Three cranks carry a shaker's table round a 20 mm circle at up to 300 rpm. One is driven by a pulley; two idle. Datum: the crank's axis at the upper bearing's top face, z up.

- Shaft bearings, 8 × 22 × 7 mm: z = −7 to 0 and −21 to −14, with a spacer between. The floor is at z = −25.
- Table bearing, same size: 10 mm off the axis, z = 15.5 to 22.5. Its housing reaches down to z = 13.8. The table is lowered onto all three cranks together.
- Pulley: 11 mm bore, z = 2.5 to 8, with three M4 screws from below on a 22 mm circle, at 60°, 180° and 300° from the throw.
- A counterweight starts 22 mm from the axis, opposite the throw, above z = 8.
- Throws equal within 0.05 mm.
- Worst load on one crank: (1.7 + 5) kg × 9.9 = 66 N sideways, plus 66 N of weight.
- 4,500 a year.

Equal throws decide how this is made. It is turned from free-cutting steel, and every post is turned in the same off-centre jaws, so all get the same 10 mm throw. The idlers don't need the three M4 holes, but one design then serves all three places.

The journal is ground to 8.005 mm for a light press in its bearings. A 7.6 mm undercut lets the wheel run out, so the inner ring seats squarely on the 10.97 mm neck. That neck also centres the pulley.

The undercut is the weakest section in bending. The sideways force gives 66 × 19.8 / (π × 7.6³ / 32) = 30 MPa and the weight 66 × 10 / 43 = 15 MPa, together low for steel.

The post is 7.98 mm, so the table's bearings slide on. It ends 0.2 mm below the bearing's top, so a screw and washer clamp the inner ring. A 2.5 mm shoulder keeps the bearing's housing 0.8 mm above the 32 mm web. At the lower end, a groove takes an E-clip.

The model, in FreeCAD:

```python
"""Crank. Journal below z = 0, then neck, web and the post on the throw."""

import math
import FreeCAD as App
import Part
from FreeCAD import Vector

THROW = 10  # half the orbit
BORE = 8
BEARING_W = 7
JOURNAL_D = BORE + 0.005
POST_D = BORE - 0.02
UNDERCUT_D = BORE - 0.4  # the grinding wheel runs out here
SPACER_H = 7
SHOULDER_D, NECK_H, WEB_D, WEB_T, WEB_PCD, POST_RISE = 11, 8, 32, 5, 22, 2.5
NECK_D = SHOULDER_D - 0.03
POST_H, POST_THREAD, POST_DRILL = BEARING_W - 0.2, 9, 11.5
CLIP_D, CLIP_GROOVE, TAIL = 6, 0.8, 2.5  # groove for E-clip DIN 6799
STACK = 2 * BEARING_W + SPACER_H


def circle_of(pcd, count, start=90):
    return [(pcd / 2 * math.cos(a), pcd / 2 * math.sin(a)) for a in (math.radians(start + 360 * k / count) for k in range(count))]


WEB_SCREWS = circle_of(WEB_PCD, 3, 60)


def ring(outside, bore, height):
    return Part.makeCylinder(outside / 2, height).cut(Part.makeCylinder(bore / 2, height))


crank = Part.makeCylinder(JOURNAL_D / 2, STACK + TAIL, Vector(0, 0, -STACK - TAIL))
for z, d in ((-STACK, CLIP_D), (0, UNDERCUT_D)):
    crank = crank.cut(ring(NECK_D, d, CLIP_GROOVE).translated(Vector(0, 0, z - CLIP_GROOVE)))

neck = Part.makeCylinder(NECK_D / 2, NECK_H)
web = Part.makeCylinder(WEB_D / 2, WEB_T, Vector(0, 0, NECK_H))
for x, y in WEB_SCREWS:
    # M4, for the pulley; the idlers are the same piece
    web = web.cut(Part.makeCylinder(4 / 2, WEB_T + 2, Vector(x, y, NECK_H - 1)))

post_base = Vector(THROW, 0, NECK_H + WEB_T)
shoulder = Part.makeCylinder(SHOULDER_D / 2, POST_RISE, post_base)
post = Part.makeCylinder(POST_D / 2, POST_RISE + POST_H, post_base)
crank = crank.multiFuse([neck, web, shoulder, post]).removeSplitter()

bottom = -STACK - TAIL
top = NECK_H + WEB_T + POST_RISE + POST_H
ends = [e for e in crank.Edges if min(abs(e.CenterOfMass.z - bottom), abs(e.CenterOfMass.z - top)) < 1e-4]
crank = crank.makeChamfer(0.4, ends)

# M4
post_top = Vector(THROW, 0, top)
down = Vector(0, 0, -1)
crank = crank.cut(Part.makeCylinder(3.3 / 2, POST_DRILL, post_top, down))
crank = crank.cut(Part.makeCylinder(4 / 2, POST_THREAD, post_top, down))

result = crank
Part.show(result)
```
